Design the one-piece structure of a 44 g indoor toy quadcopter, 100,000 a year, that stands on the floor on its own feet. In mm from the floor under its middle (x sideways, y aft, z up), the rotor rings centre on (±24.25, ±42.5, 21.5), all axes lean 22° to the nose, and each carries a 6 x 15 motor with its top 2.5 down the axis and two 0.5 leads from its lower end to the middle of the craft, a 31.3 propeller and a clear cover with a side screw 3.9 down; the canopy screws on at (±7.4, -54.9, 16.5), (±7.1, -31.5, 26), (±13.6, 23.6, 18.2) and (0, 42, 22.8), and the battery holder at (±13.8, -7.5 and 10, 18.6), all along the rotor axes. A 22 wide battery hangs in the middle, a 6.6 wide gun block sits at the nose on ears 9 wide and 1.2 thick that stand at (0, -48, 11.7), a 4.4 light pipe passes (0, 40, 12.9), and any ring's edge may take 10 N from ahead or along its axis.

Every motor seat and most of the screws share one direction, so I mould the frame in ABS and open the mould along the rotor axes. Only the covers' side screws need slides.

The ducts are 7.7 mm deep with walls of 0.9 to 1.3 mm, thicker toward the base for draft. Three struts carry each motor cup. Its bore tapers for release, so three straight ribs, 5.8 mm across their crests, grip the 6 mm can along most of its length, and a ledge sets its height.

Side walls up to 1.5 mm thick at x = ±12 clear the battery and tie the front ducts to the rear ones. They blend into the ducts and run on beneath them as keels, with bulkheads and cross ribs between, because a 10 N knock on a ring twists the whole frame. I expect about 30 MPa there, to be tested. Each foot continues the duct's leading wall to 0.8 mm above the floor and stands on two small ribs.

CAD program (CadQuery, mm):

```python
"""Frame. Its z is the rotor axis, along which the mould opens; its origin is the brief's. Turned 22 degrees about x, it stands on the floor."""

import math
import cadquery as cq

TRACK, WHEELBASE, RING_HEIGHT, LEAN = 48.5, 85, 21.5, 22
FRONT, REAR, LEFT, RIGHT = -1, 1, 1, -1
FRAME_WALL, WALL, DRAFT, ROUND_DRAFT, PLAY, LEAD_IN = 1, 1.2, 0.8, 1.5, 0.1, 0.3
PILOT_D = 1.1
PILOT_DEPTH = 4.6
BOSS_D = 3
RELIEF_D = 1.3
BORE_R, DUCT_R, DUCT_DEPTH, LEDGE_R = 17, 18.1, 8, 19.7
SPOKE_ANGLE, SPOKE_T, STRUT_TOP, STEP_R, STEP_TOP = 60, 1.2, -4.6, 12.6, -3.9
GUSSET = [(-DUCT_DEPTH, 7), (-9.2, 5.8), (-12, 5.1), (-20, 4.3)]  # depth, reach
ARM_W, CHANNEL_W, CHANNEL_TOP, CHANNEL_END = 2.9, 1.1, -5.5, 20.6
CLIP_R, CLIP_L, CLIP_H, CLIP_OUT, CLIP_WINDOW, CLIP_GAP = 8.9, 6, 2.6, 2.3, 3.4, 0.8
CUP_R, CUP_TOP, CUP_BOTTOM = 4, -4.4, -20.6
CUP_LEDGE, CUP_GRIP, CUP_RIBS, CUP_RIB_W, CUP_RIB_GRIP, PUSH_OUT_D = 0.4, 0.1, 3, 0.4, 0.2, 1.8
FOOT_ARC, FOOT_TIP_ARC, FOOT_RIBS, FOOT_CLEAR, FOOT_DEPTH = (232, 288), (240, 284), (242, 273), 0.8, 19
RING_SCREW_Z = -3.9
RING_PAD_W, RING_PAD_TOP = 3, -2.6
COVER_R = 21.25
COVER_DEPTH = 6.6
COVER_T = 0.3
COVER_DRAFT = 3
CAN_D = 6
CAN_L = 15
CAN_TOP = -2.5
CANOPY_T = 0.4
DECK_TOP = 0.45
CANOPY_SCREWS = [  # end, x from the middle, y and seat height in that end's rings
    (FRONT, 7.4, -13.4, DECK_TOP), (FRONT, -7.4, -13.4, DECK_TOP), (FRONT, 7.1, 11.9, DECK_TOP), (FRONT, -7.1, 11.9, DECK_TOP),
    (REAR, 13.6, -18.8, 4.4), (REAR, -13.6, -18.8, 4.4), (REAR, 0, 0, 1.8),
]
NOSE_W = 6.6
NOSE_BACK = -8.2
NOSE_EAR_W = 9
LENS_Y = -5.5
LENS_D = 4.4
LENS_COLLAR = 2.5
SPINES = {FRONT: (-16.2, 18.5), REAR: (-17, 5)}  # from, to
SPINE_W, SPINE_RIB_H = 24, 3
CHIN_W, CHIN_TOP, CHIN_BOTTOM = 15, -2.2, -11.2
SIDE_X, SIDE_T, SIDE_TOP = 12, 1.5, 18.6
SIDE_ROOT, SIDE_ROOT_TOP, SIDE_HORN, SIDE_NOTCH_R = 12.7, -2.8, (14.2, 15.9, 19.9), 2  # where a side wall runs into a duct, under its cover
RIB_T, KEEL_ROOT, KEEL_TURN, KEEL_L = 1.2, 13.6, 33, 13  # keels carry each side wall on under its duct
KEEL_DEPTH, BULKHEAD_Y = {FRONT: 8.5, REAR: 6}, {FRONT: 13.6, REAR: -14.6}
CROSS_RIBS = {FRONT: ((-3, -2), (BULKHEAD_Y[FRONT], -3)), REAR: ((1.6, -0.8), (BULKHEAD_Y[REAR], -3.6))}  # y and top of the ribs that tie the ducts
ROOT_BLEND = [(SIDE_X, 13.6), (15, 14.9), (20, 16.9), (19.8, 17.5), (SIDE_X, 16)]  # x, y of the blend between a side wall and its duct
ROOT_WEB = [(SIDE_X, 14), (17.4, 17), (17.4, 18.3), (SIDE_X, SIDE_HORN[2])]  # and of the web between the wall and the duct's ledge
SIDE_HEM = [(-20, 10), (-6, 7), (20, 6.4)]  # y, z
PARTING_KNEE, PARTING_REACH = (-16, 14), 20.6
HOLDER_SCREW_X = 13.8
HOLDER_SCREW_YS = (-7.5, 10)
SIN, COS = math.sin(math.radians(LEAN)), math.cos(math.radians(LEAN))


def slope(degrees):
    return math.tan(math.radians(degrees))


def drafted(rows):
    """A ruled block through level rectangles (z, x0, x1, y0, y1)."""
    wires = [cq.Wire.makePolygon([cq.Vector(x0, y0, z), cq.Vector(x1, y0, z), cq.Vector(x1, y1, z), cq.Vector(x0, y1, z)], close=True) for z, x0, x1, y0, y1 in rows]
    return cq.Workplane(obj=cq.Solid.makeLoft(wires, True))


def rib(x0, x1, y0, y1, root, tip, draft=DRAFT):
    """A block that narrows by the draft from its root to its tip."""
    lean = abs(tip - root) * slope(draft)
    return drafted([(root, x0, x1, y0, y1), (tip, x0 + lean, x1 - lean, y0 + lean, y1 - lean)])


def post(d, root, tip, at=(0, 0), draft=ROUND_DRAFT):
    """A round boss or core pin, d across at its tip."""
    height = abs(tip - root)
    return cq.Workplane(obj=cq.Solid.makeCone(d / 2 + height * slope(draft), d / 2, height, cq.Vector(*at, root), cq.Vector(0, 0, tip - root)))


def pilot(top, depth, at=(0, 0), d=PILOT_D, draft=ROUND_DRAFT):
    """A cored hole with its lead-in, d across at half its depth."""
    lean = depth / 2 * slope(draft)
    return (
        cq.Workplane("XZ")
        .polyline([(0, top), (0, top - depth), (d / 2 - lean, top - depth), (d / 2 + lean, top - LEAD_IN), (d / 2 + lean + LEAD_IN / 2, top)])
        .close()
        .revolve(360, (0, 0, 0), (0, 1, 0))
        .translate((*at, 0))
    )


def across(points, half):
    """A side outline (y, z) drawn out to each side."""
    return cq.Workplane("YZ", origin=(-half, 0, 0)).polyline(points).close().extrude(2 * half)


def leaned(y, z):
    """A place of the side view in the frame's coordinates."""
    return y * COS + z * SIN, z * COS - y * SIN


def above_level(z):
    """All that lies above a height of the side view."""
    return cq.Workplane(cq.Plane((0, *leaned(0, z)), (1, 0, 0), (0, SIN, COS))).rect(200, 200).extrude(100)


def in_ring(end, y, z):
    """A place of one end's rings in the frame's coordinates."""
    middle = leaned(end * WHEELBASE / 2, RING_HEIGHT)
    return middle[0] + y, middle[1] + z


def pair(end, side=0):
    return (side * TRACK / 2, *in_ring(end, 0, 0))


def in_ducts(feature):
    """A feature of a left duct in all four."""
    return [(feature if side == LEFT else feature.mirror("YZ")).translate(pair(end, side)) for end in (FRONT, REAR) for side in (LEFT, RIGHT)]


PARTING = [in_ring(FRONT, -40, -DUCT_DEPTH), in_ring(FRONT, PARTING_REACH, -DUCT_DEPTH), leaned(*PARTING_KNEE), in_ring(REAR, -PARTING_REACH, -DUCT_DEPTH), in_ring(REAR, 40, -DUCT_DEPTH)]
HOLDER_SEATS = [(x, y) for y in HOLDER_SCREW_YS for x in (HOLDER_SCREW_X, -HOLDER_SCREW_X)]


def under_parting(half=60, depth=-40, beyond=1):
    """All that lies on the core's side of the mould's parting."""
    (front, high), (rear, low) = PARTING[0], PARTING[-1]
    return across([(front - beyond, high), *PARTING[1:-1], (rear + beyond, low), (rear + beyond, depth), (front - beyond, depth)], half)


def duct_bore():
    return post(2 * BORE_R - DUCT_DEPTH * slope(ROUND_DRAFT), 1, -DUCT_DEPTH)


def cup_room():
    """The motor's seat: a taper with straight crush ribs, the ledge that sets its height, room for the leads and a hole to push a worn motor out."""
    seat, ledge = (CAN_D - CUP_GRIP) / 2, CAN_TOP - CAN_L
    mouth = seat + (CUP_TOP - ledge) * slope(DRAFT)
    room = (
        cq.Workplane("XZ")
        .polyline([
            (0, CUP_TOP), (0, CUP_BOTTOM), (PUSH_OUT_D / 2, CUP_BOTTOM), (PUSH_OUT_D / 2 + PLAY / 2, CUP_BOTTOM + FRAME_WALL),
            (seat - CUP_LEDGE - 0.1, CUP_BOTTOM + FRAME_WALL), (seat - CUP_LEDGE, ledge), (seat, ledge),
            (mouth, CUP_TOP - LEAD_IN), (mouth + LEAD_IN / 2, CUP_TOP),
        ])
        .close()
        .revolve(360, (0, 0, 0), (0, 1, 0))
    )
    crest = (CAN_D - CUP_RIB_GRIP) / 2
    crush_rib = (
        cq.Workplane("XZ")
        .polyline([(crest, ledge), (CUP_R, ledge), (CUP_R, CUP_TOP), (crest, CUP_TOP - 6 * LEAD_IN)])
        .close()
        .extrude(CUP_RIB_W / 2, both=True)
    )
    for k in range(CUP_RIBS):
        room = room.cut(crush_rib.rotate((0, 0, 0), (0, 0, 1), 360 * k / CUP_RIBS))
    return room


def lead_way():
    """The slot up the cup's side and the channel along the arm, through the duct's wall into the spine."""
    half = CHANNEL_W / 2
    flare = (CHANNEL_TOP - CUP_BOTTOM + 1) * slope(DRAFT)
    blade = drafted([(CUP_BOTTOM - 1, -CHANNEL_END - flare, -CAN_D / 2 + 1 + flare, -half - flare, half + flare), (CHANNEL_TOP, -CHANNEL_END, -CAN_D / 2 + 1, -half, half)])
    return blade.cut(clip_window()).cut(clip_toe())


def clip_window():
    """The window in an arm, through which the mould forms the toe of the clip."""
    return rib(-CLIP_R - CLIP_WINDOW / 2, -CLIP_R + CLIP_WINDOW / 2, FRAME_WALL - CLIP_OUT, CHANNEL_W / 2 + 2 * PLAY, STRUT_TOP + 1, -DUCT_DEPTH - CLIP_GAP)


def clip_toe():
    """It reaches under the arm's channel; the leads are slipped in over it from behind."""
    top, half = -DUCT_DEPTH - CLIP_GAP, CLIP_WINDOW / 2 - 2 * PLAY
    return rib(-CLIP_R - half, -CLIP_R + half, FRAME_WALL / 2 - CLIP_OUT, CHANNEL_W / 2, top, top - WALL)


def apron(arc, z, lean):
    inner, outer = BORE_R + lean, DUCT_R + 0.2 - lean
    start, middle, end = [(math.cos(math.radians(a)), math.sin(math.radians(a))) for a in (arc[0], (arc[0] + arc[1]) / 2, arc[1])]
    at = lambda r, way: (r * way[0], r * way[1])
    return (
        cq.Workplane("XY", origin=(0, 0, z))
        .moveTo(*at(inner, start))
        .threePointArc(at(inner, middle), at(inner, end))
        .lineTo(*at(outer, end))
        .threePointArc(at(outer, middle), at(outer, start))
        .close()
        .val()
    )


def duct():
    """A left duct with its struts, motor cup and foot."""
    base = -DUCT_DEPTH
    aprons = [apron(FOOT_ARC, base, 0), apron(FOOT_TIP_ARC, -FOOT_DEPTH, (FOOT_DEPTH - DUCT_DEPTH) * slope(DRAFT))]
    foot = cq.Workplane(obj=cq.Solid.makeLoft(aprons, True)).intersect(above_level(FOOT_CLEAR - RING_HEIGHT))
    foot_rib = drafted([(base, BORE_R + 0.2, LEDGE_R - 0.3, -0.6, 0.6), (-FOOT_DEPTH, BORE_R + 0.35, DUCT_R + 0.5, -0.45, 0.45)])
    for angle in FOOT_RIBS:
        foot = foot.union(foot_rib.rotate((0, 0, 0), (0, 0, 1), angle))
    foot = foot.intersect(above_level(-RING_HEIGHT))

    cup = (
        post(2 * CUP_R - 0.1, base, CUP_TOP)
        .union(cq.Solid.makeCone(CUP_R - 0.05 + (CUP_TOP - base) * slope(ROUND_DRAFT), CUP_R - 0.2, base - CUP_BOTTOM, cq.Vector(0, 0, base), cq.Vector(0, 0, -1)))
        .edges("<Z")
        .fillet(FRAME_WALL)
    )
    part = (
        post(2 * DUCT_R - 0.15, base, -COVER_T)
        .union(post(2 * LEDGE_R, base, base + FRAME_WALL))
        .union(rib(BORE_R, COVER_R + 1, -RING_PAD_W / 2, RING_PAD_W / 2, base, RING_PAD_TOP).intersect(cover_body(COVER_T + 0.02, DUCT_DEPTH + 1)))
        .cut(duct_bore())
        .union(cup)
    )
    spoke = rib(CAN_D / 2, BORE_R + 0.5, -SPOKE_T / 2, SPOKE_T / 2, base, STEP_TOP, 1.5).cut(rib(0, STEP_R, -2, 2, STEP_TOP + 1, STRUT_TOP))
    gusset = drafted([(z, CAN_D / 2, reach, -(t := SPOKE_T / 2 + (z - base) * slope(DRAFT)), t) for z, reach in GUSSET])
    for angle in (SPOKE_ANGLE, -SPOKE_ANGLE):
        part = part.union(spoke.rotate((0, 0, 0), (0, 0, 1), angle)).union(gusset.rotate((0, 0, 0), (0, 0, 1), angle))
    part = part.union(rib(-BORE_R - 0.5, -CAN_D / 2, -ARM_W / 2, ARM_W / 2, base, STRUT_TOP))
    part = part.union(drafted([(z, -reach, -CAN_D / 2, -(t := ARM_W / 2 + (z - base) * slope(DRAFT)), t) for z, reach in GUSSET[:-1]]))
    for tip in (STRUT_TOP, base - CLIP_H):  # the back of the clip bridges its window
        part = part.union(rib(-CLIP_R - CLIP_L / 2, -CLIP_R + CLIP_L / 2, -CLIP_OUT, FRAME_WALL + PLAY / 2 - CLIP_OUT, base, tip))
    return part.union(foot).cut(cup_room()).cut(clip_window()).union(clip_toe())


def side_wall():
    """The left wall of the battery bay, which ties the front duct to the rear one; it is thickest on the parting."""
    reach, half = 16, SIDE_T / 2
    thin = half - reach * slope(DRAFT)
    sections = [
        cq.Wire.makePolygon([cq.Vector(SIDE_X + x, y, z + up) for x, up in ((half, 0), (thin, reach), (-thin, reach), (-half, 0), (-thin, -reach), (thin, -reach))], close=True)
        for y, z in PARTING
    ]
    base, floor = -DUCT_DEPTH, FRAME_WALL - DUCT_DEPTH
    root = lambda end: [(-end * (SIDE_ROOT + 0.15), base - KEEL_DEPTH[end]), (-end * SIDE_ROOT, base), (-end * (SIDE_ROOT + 0.1), SIDE_ROOT_TOP)]
    notches = {FRONT: (SIDE_HORN[1], floor + PLAY), REAR: (-SIDE_HORN[1] + 0.6, SIDE_ROOT_TOP)}
    head = [*root(FRONT), (SIDE_HORN[0], SIDE_ROOT_TOP), notches[FRONT], (SIDE_HORN[2], floor + PLAY)]
    tail = [(-19.5, 1), notches[REAR], *root(REAR)[::-1]]
    outline = [
        *(in_ring(FRONT, *p) for p in head), leaned(-16.5, SIDE_TOP), leaned(19, SIDE_TOP),
        *(in_ring(REAR, *p) for p in tail), *(leaned(*p) for p in SIDE_HEM[::-1]),
    ]
    wall = cq.Workplane("YZ").polyline(outline).close().extrude(2 * SIDE_X)
    for corner in (*(in_ring(end, *notches[end]) for end in notches), leaned(-16.5, SIDE_TOP)):
        wall = wall.edges("|X").edges(cq.selectors.NearestToPointSelector((SIDE_X, *corner))).fillet(SIDE_NOTCH_R)
    return wall.intersect(cq.Workplane(obj=cq.Solid.makeLoft(sections, True)))


def keel(end):
    """The rib that leads the left wall on along the rim of its duct, and runs out under the spine."""
    half, lean = RIB_T / 2, KEEL_DEPTH[end] * slope(DRAFT)
    wedge = drafted([(-DUCT_DEPTH, 0, KEEL_L, -half, half), (-DUCT_DEPTH - KEEL_DEPTH[end] + PLAY, lean, KEEL_L / 4, lean - half, half - lean)])
    return wedge.rotate((0, 0, 0), (0, 0, 1), end * (90 + KEEL_TURN)).translate((SIDE_X, -end * KEEL_ROOT, 0)).translate(pair(end))


def root_blends(end):
    """They fill the corner outside the left wall, where it meets the duct and its ledge."""
    blends = []
    for corners, top in ((ROOT_BLEND, SIDE_ROOT_TOP - PLAY), (ROOT_WEB, FRAME_WALL - DUCT_DEPTH)):
        blend = (
            cq.Workplane("XY", origin=(0, 0, -DUCT_DEPTH))
            .polyline([(x, -end * y) for x, y in corners[::-end]])
            .close()
            .extrude(top + DUCT_DEPTH, taper=DRAFT)
        )
        blends.append(blend.translate(pair(end)))
    return blends


def frame_bosses():
    """(x, y, top) of each screw boss: the canopy's, then the holder's."""
    canopy = [(x, *in_ring(end, y, seat - CANOPY_T)) for end, x, y, seat in CANOPY_SCREWS]
    return canopy, [(x, *leaned(y, SIDE_TOP)) for x, y in HOLDER_SEATS]


def frame_pins():
    """What the mould's pins leave open: from above, from below and from each side."""
    canopy, holder = frame_bosses()
    above = [pilot(top, PILOT_DEPTH, (x, y)) for x, y, top in canopy] + [pilot(top + 0.4, PILOT_DEPTH, (x, y)) for x, y, top in holder]
    below = [post(RELIEF_D, top - 14, top - PILOT_DEPTH, (x, y), DRAFT) for x, y, top in canopy] + [post(RELIEF_D, top - 14, top + 0.4 - PILOT_DEPTH, (x, y), DRAFT) for x, y, top in holder]
    below += in_ducts(lead_way())
    sideways = [
        post(PILOT_D - 0.1, COVER_R, BORE_R + 0.6).rotate((0, 0, 0), (0, 1, 0), 90 * side).translate((0, 0, RING_SCREW_Z)).translate(pair(end, side))
        for end in (FRONT, REAR) for side in (LEFT, RIGHT)
    ]
    return above, below, sideways


def spine(end):
    """The floor between a pair of ducts; a bulkhead through it ties the side walls, and a rib the ducts. The front one holds the gun block, the rear one the light pipe."""
    base, floor = -DUCT_DEPTH, FRAME_WALL - DUCT_DEPTH
    part = rib(-SPINE_W / 2, SPINE_W / 2, *SPINES[end], base, floor)
    part = part.union(rib(-SIDE_X, SIDE_X, BULKHEAD_Y[end] - RIB_T / 2, BULKHEAD_Y[end] + RIB_T / 2, base, base - KEEL_DEPTH[end] + 2 * PLAY))
    for y, top in CROSS_RIBS[end]:
        part = part.union(rib(-SIDE_X, SIDE_X, y - RIB_T / 2, y + RIB_T / 2, base, top))
    if end == FRONT:
        guide, front, slot = NOSE_EAR_W / 2 + PLAY + FRAME_WALL + 0.1, SPINES[FRONT][0], NOSE_W / 2 + 2 * PLAY
        part = part.union(rib(-guide, guide, NOSE_BACK - WALL - FRAME_WALL - 2 * PLAY, NOSE_BACK + FRAME_WALL + 2 * PLAY, base, floor + SPINE_RIB_H))
        part = part.union(rib(-CHIN_W / 2, CHIN_W / 2, front, front + RIB_T, base, CHIN_TOP))  # the face behind the canopy's cheeks, and the chin under it
        part = part.union(drafted([(base, -CHIN_W / 2, CHIN_W / 2, front, front + RIB_T), (CHIN_BOTTOM, -slot - FRAME_WALL, slot + FRAME_WALL, front + PLAY / 2, front + RIB_T - PLAY / 2)]))
        part = part.cut(rib(-NOSE_EAR_W / 2 - 2 * PLAY, NOSE_EAR_W / 2 + 2 * PLAY, NOSE_BACK - WALL - 1.5 * PLAY, NOSE_BACK + 1.5 * PLAY, floor + SPINE_RIB_H + 1, floor))
        for root in (0, CHIN_BOTTOM - 1):
            lean = abs(root - base) * slope(DRAFT) - PLAY / 2
            part = part.cut(rib(-slot - lean, slot + lean, front - 1, NOSE_BACK + PLAY + lean, root, base))
        part = part.cut(rib(-NOSE_W / 2 + WALL, NOSE_W / 2 - WALL, NOSE_BACK - 1, NOSE_BACK + 3, floor + SPINE_RIB_H + 1, floor))
    else:
        part = part.union(post(LENS_D + 2 * WALL, base, base - LENS_COLLAR, (0, LENS_Y))).cut(lens_bore())
    ducts = cq.Workplane("XY", origin=(0, 0, base)).pushPoints([(TRACK / 2, 0), (-TRACK / 2, 0)]).circle(BORE_R + 0.5).extrude(DUCT_DEPTH, both=True)
    return part.cut(ducts)


def lens_bore():
    return pilot(FRAME_WALL - DUCT_DEPTH, FRAME_WALL + LENS_COLLAR, (0, LENS_Y), LENS_D + PLAY, DRAFT)


def frame_solid():
    """The frame before its holes."""
    canopy, holder = frame_bosses()
    bosses = cq.Workplane()
    for x, y, top in holder:
        bosses = bosses.union(post(BOSS_D + 0.2, top - 14, top + 1, (x, y)))
    bosses = bosses.cut(above_level(SIDE_TOP)).cut(under_parting())

    frame = spine(FRONT).translate(pair(FRONT)).union(spine(REAR).translate(pair(REAR)))
    for part in in_ducts(duct()):
        frame = frame.union(part)
    for left in (side_wall(), keel(FRONT), keel(REAR), *root_blends(FRONT), *root_blends(REAR)):
        frame = frame.union(left).union(left.mirror("YZ"))
    for (end, *_), (x, y, top) in zip(CANOPY_SCREWS, canopy):
        frame = frame.union(post(BOSS_D, in_ring(end, 0, -DUCT_DEPTH)[1], top, (x, y)))
    return frame.union(bosses)


def cover_body(wall, depth=COVER_DEPTH):
    """A ring cover as a solid; with a wall, its inside."""
    rim = lambda z: COVER_R - wall - (COVER_DEPTH + z) * slope(COVER_DRAFT)
    return (
        cq.Workplane("YZ")
        .polyline([(0, -wall), (0, -depth), (rim(-depth), -depth), (rim(-wall), -wall)])
        .close()
        .revolve(360, (0, 0, 0), (0, 1, 0))
    )


frame = frame_solid()
for pins in frame_pins():
    for pin in pins:
        frame = frame.cut(pin)

result = frame
```
